A motor sits inside the upright cheek of a desktop arm. Its angle sensor and cable lie in recesses open to the cheek's outer face, and this part closes them.

Datum: the motor's axis on that face; y to the rear, z up, in mm.
- Sensor pocket: 20 across, with ears 6.4 wide reaching 13.2 above and below the axis.
- Cable channel: 6 wide, centred on (0, 0), (−13.5, −16), (−17, −24), (−17, −28).
- Motor screws: four wells, 6.4 across, at (±10.6, ±10.6). The one at (−10.6, −10.6) lies in the channel; the other three stay open.
- Pilot holes of 2.5 for countersunk ST2.9 screws, heads 5.5 across: (−13, 0.5) and (−6.3, −28.6).
- The face is flat down to z = −33.5.
- The motor behind can reach 72 °C after a fault.
- Visible from the side; handling loads only.
- 150 a year.

The outline follows what has to be hidden. A disc of 13.6 mm radius covers the sensor pocket's ears with 0.4 mm to spare, and a tail runs down over the channel to z = −33, just above where the cheek stops being flat.

Three scallops of 6.5 mm radius leave the open motor screws free. They come within 10.7 mm of the axis: 1.1 mm clear of the screw wells, and still 0.7 mm outside the round pocket. The fourth screw disappears under the tail.

It is a 2 mm ASA print, because 72 °C is too close to where PETG softens. The outer face lies on the bed, which gives the visible side an even surface. Holes of 3.2 mm with 6 mm countersinks sink the heads and leave 0.6 mm of straight hole below the cone. The upper screw sits in a rounded ear, matched by an equal ear on the other side.

The part in build123d (millimetres):

```python
"""Right cheek plate. It gives way to three of the stator's screws. x = 51 is the cheek's outer face; y and z are the brief's."""

import math
from build123d import *

CHEEK_OUT = 51
PLATE_THICK = 2
PLATE_R, PLATE_EAR_R, PLATE_EAR_AT, PLATE_SCALLOP_R, PLATE_SCALLOP_AT = 13.6, 5.8, 11.8, 6.5, 17.2
PLATE_TAIL = [(-14, 0), (-17, -4), (-19.3, -11), (-22.7, -33), (-6.3, -33), (-8.4, -24), (-3, -14.8), (4, -12)]
PLATE_SCREWS = [(-13, 0.5), (-6.3, -28.6)]  # y, z
PLATE_CLEAR = 3.2
SUNK_HEAD_D = 6


def sin(degrees):
    return math.sin(math.radians(degrees))


def cos(degrees):
    return math.cos(math.radians(degrees))


def ring_of(diameter, count, start=0):
    """Evenly spaced points on a bolt circle."""
    return [(diameter / 2 * cos(start + 360 * k / count), diameter / 2 * sin(start + 360 * k / count)) for k in range(count)]


def facing(origin, z_dir, x_dir=None):
    return Plane(origin, x_dir=x_dir, z_dir=z_dir).location


scallops = [(y, z) for y, z in ring_of(2 * PLATE_SCALLOP_AT, 4, 45) if y > 0 or z > 0]
with BuildPart() as plate:
    with BuildSketch(Plane.YZ.offset(CHEEK_OUT)) as outline:
        Circle(PLATE_R)
        SlotCenterToCenter(2 * PLATE_EAR_AT, 2 * PLATE_EAR_R)
        Polygon(*PLATE_TAIL, align=None)
        with Locations(PLATE_SCREWS[1]):
            Circle(PLATE_SCREWS[1][1] - PLATE_TAIL[4][1])
        for corner, radius in ((PLATE_TAIL[2], 20), (PLATE_TAIL[3], 1.5), (PLATE_TAIL[6], 6)):
            fillet(outline.vertices().sort_by_distance(corner)[0], radius)
        with Locations(*scallops):
            Circle(PLATE_SCALLOP_R, mode=Mode.SUBTRACT)
        fillet([v for v in outline.vertices() if any(abs(math.dist((v.X, v.Y), centre) - PLATE_SCALLOP_R) < 0.01 for centre in scallops)], 3)
    extrude(amount=PLATE_THICK, dir=(1, 0, 0))
    with Locations(*[facing((CHEEK_OUT + PLATE_THICK, y, z), (1, 0, 0)) for y, z in PLATE_SCREWS]):
        CounterSinkHole(PLATE_CLEAR / 2, SUNK_HEAD_D / 2, counter_sink_angle=90)

result = plate.part
```
